A toy's remote runs on two AAA cells in its back. Children mustn't get at them, so the door opens only with a screwdriver, and its screw has to stay in the door.

Datum: the middle of the cells on the remote's back face; u along the cells, v across, depths inward.

- The recess is 1.5 mm deep, from u = -27.1 to 27.1 and v = -12.4 to 21.7.
- Under its edge at v = -12.4 are two pockets, 8.5 mm wide, at u = ±12.7. They begin 1.5 mm deep and reach 2.2 mm beyond the edge.
- The cells' tops lie 1.85 mm deep.
- A pilot for a 2.6 x 8 tapping screw (head 4.9 mm across, 2.2 mm high) is at v = 15.3, in a hollow 7.8 mm wide and 4.1 mm deep, from v = 9.7 to 21.5.
- A retaining washer, 5.5 by 0.5 mm, goes on the screw from behind.
- Nothing may stand out from the back.
- Yearly need: 100,000.

Two tabs and one screw hold the door. The tabs are 8 mm wide, reach 2 mm past the edge and slip into the pockets as the door slides home. The door is 31.6 mm long in that direction, which leaves the 2.3 mm of slide that frees them. Level with the door's inner face, the tabs' tops would meet the pockets' roofs with no play and might bind, so beyond the door's edge they lie 0.1 mm lower.

It is a flat ABS moulding, 1.5 mm thick to lie flush, and its inner face clears the cells by 0.35 mm. That is too thin to sink a screw head, so a cup 7.4 mm across reaches 3.6 mm deep round the screw. The head sits in a well 2.3 mm deep, just below the surface, on 1.3 mm of plastic. The washer goes on the screw beneath the cup. The screw then turns freely but can't drop out.

It must draw back too. With the washer tight under the cup, in the 0.5 mm that the hollow leaves there, the tip of a 2.6 x 8 would stay 6.7 mm below the cup, 6.2 mm into the pilot, and the door couldn't lie flat to slide on or off. The screw is therefore a flat-ended 2.6 x 10 for plastics with the same head, threaded to its tip. The washer is pushed on to 4.1 mm below the cup, against a gauge, as it has only 0.2 mm to spare either way. The designer of the remote's back is asked to sink the hollow to 8.4 mm from v = 12.3 to 20.6, 6 mm wide, so that the washer can slide along with the door, and to take the pilot down to 12.5 mm. The door relies on both. The screw then holds by its last 3.9 mm and can rise 4.1 mm, clear of the pilot. That hold is 1.5 times its diameter, where twice is usual, so samples must be opened and shut many times to see whether the thread lasts.

Three shallow grooves, 0.4 mm deep, give the thumb a grip for sliding.

The part in FreeCAD (millimetres):

```python
"""Remote door."""

from math import radians, tan

import FreeCAD as App
import Part
from FreeCAD import Vector

DRAFT = 1
CLEAR = 2.8
WELL_D = 5.4
Z = Vector(0, 0, 1)
BOTH = (1, -1)


def peg(at, way, d, length, draft=DRAFT):
    """A round feature that narrows by its draft; a negative draft widens it."""
    return Part.makeCone(d / 2, d / 2 - length * tan(radians(draft)), length, at, way)


def brick(x0, x1, y0, y1, z0, z1):
    return Part.makeBox(x1 - x0, y1 - y0, z1 - z0, Vector(x0, y0, z0))


DOOR_T, CONTACT_T, SPRING_ROOM = 1.5, 0.4, 5
DOOR_WELL, DOOR_CUP, CUP_D = 2.3, 3.6, 7.4  # the screw's head lies sunk in a cup, and a washer keeps it in the door

# A row of cells (IEC R03) under a door. The cells lie along x, side by side in y, and z points out of the shell's face.
d, length, count = 10.3, 44.3, 2
pitch = d + 0.4
u, v = (length + SPRING_ROOM + 2 * CONTACT_T + 0.6) / 2, count * pitch / 2
screw = v + 4.6
tabs = [s * u / 2 for s in BOTH]

door = brick(-u - 1.6, u + 1.6, -v - 1.6, v + 8.6, -DOOR_T, 0)
door = door.makeFillet(1, [e for e in door.Edges if e.BoundBox.ZLength > DOOR_T / 2])

cup = peg(Vector(0, screw, -DOOR_T), -Z, CUP_D, DOOR_CUP - DOOR_T)
hooks = [brick(x - 4, x + 4, -v - 3.6, -v - 0.4, -DOOR_T - 1.3, -DOOR_T) for x in tabs]
door = door.multiFuse([cup] + hooks)

cuts = [
    Part.makeCone(CLEAR / 2, (CLEAR + 0.05) / 2, DOOR_CUP - DOOR_WELL, Vector(0, screw, -DOOR_CUP), Z),
    Part.makeCone((WELL_D - 0.2) / 2, (WELL_D - 0.1) / 2, DOOR_WELL, Vector(0, screw, -DOOR_WELL), Z),
]
cuts += [brick(x - 5, x + 5, -v - 5, -v - 1.6, -DOOR_T - 0.1, 1) for x in tabs]  # play under the pockets' roofs
cuts += [brick(-8, 8, y - 0.6, y + 0.6, -0.4, 1) for y in (v - 2, v - 5, v - 8)]  # thumb grip
for tool in cuts:
    door = door.cut(tool)

result = door.removeSplitter()
Part.show(result)
```
